Between a servo motor's rear bearing and its resolver rotor, something has to keep the distance.

Measured from the bearing's rear face, the space is 4.2 mm long and ends at a shim of 10 × 16 mm. The shaft there is 9.98 mm across. The bearing's inner ring has a 12 mm bore and an 18.4 mm rim. Only this ring may be touched, as the parts outside it stand still. A fixed wall surrounds the space at 24 mm diameter.

The part turns with the shaft at up to 3000 rpm. The resolver senses angle magnetically, so stray flux from the motor should not reach it this way. Quantity is 500 a year.

A plain ring is enough, turned from bar. Stainless steel 303 is chosen because it carries practically no flux, while ordinary steel would lead the motor's stray field toward the resolver. It also machines easily.

The length is 4.2 mm, the whole space. The outside is 16 mm, matching the shim. It rests on the bearing's inner ring, stays inside the 18.4 mm rim and leaves 4 mm all round to the fixed wall.

A bore of 10.2 mm slides freely over the 9.98 mm shaft, since the ring only sets a distance and need not centre anything. All edges are broken by 0.4 mm, so that no burr tilts it between the faces.

CAD program (CadQuery, mm):

```python
"""Resolver spacer."""

import cadquery as cq

EDGE = 0.4  # broken edges and the mouths of holes
BEARING_6201 = (12, 32, 10, 18.4, 26.2)
REAR_BEARING_AT = 159.5
REAR_BEARING_END_AT = REAR_BEARING_AT + BEARING_6201[2]
SHIM_T = 0.5  # the shim between spacer and resolver rotor, chosen by measure in steps of 0.1
ROOM_AT = 177
RESOLVER_SEAT = 2.8
RESOLVER_AT = ROOM_AT - RESOLVER_SEAT
SPACER_D, SPACER_BORE = 16, 10.2
SPACER_L = RESOLVER_AT - SHIM_T - REAR_BEARING_END_AT

result = (
    cq.Workplane("XY")
    .circle(SPACER_D / 2)
    .circle(SPACER_BORE / 2)
    .extrude(SPACER_L)
    .edges("%CIRCLE")
    .chamfer(EDGE)
)
```
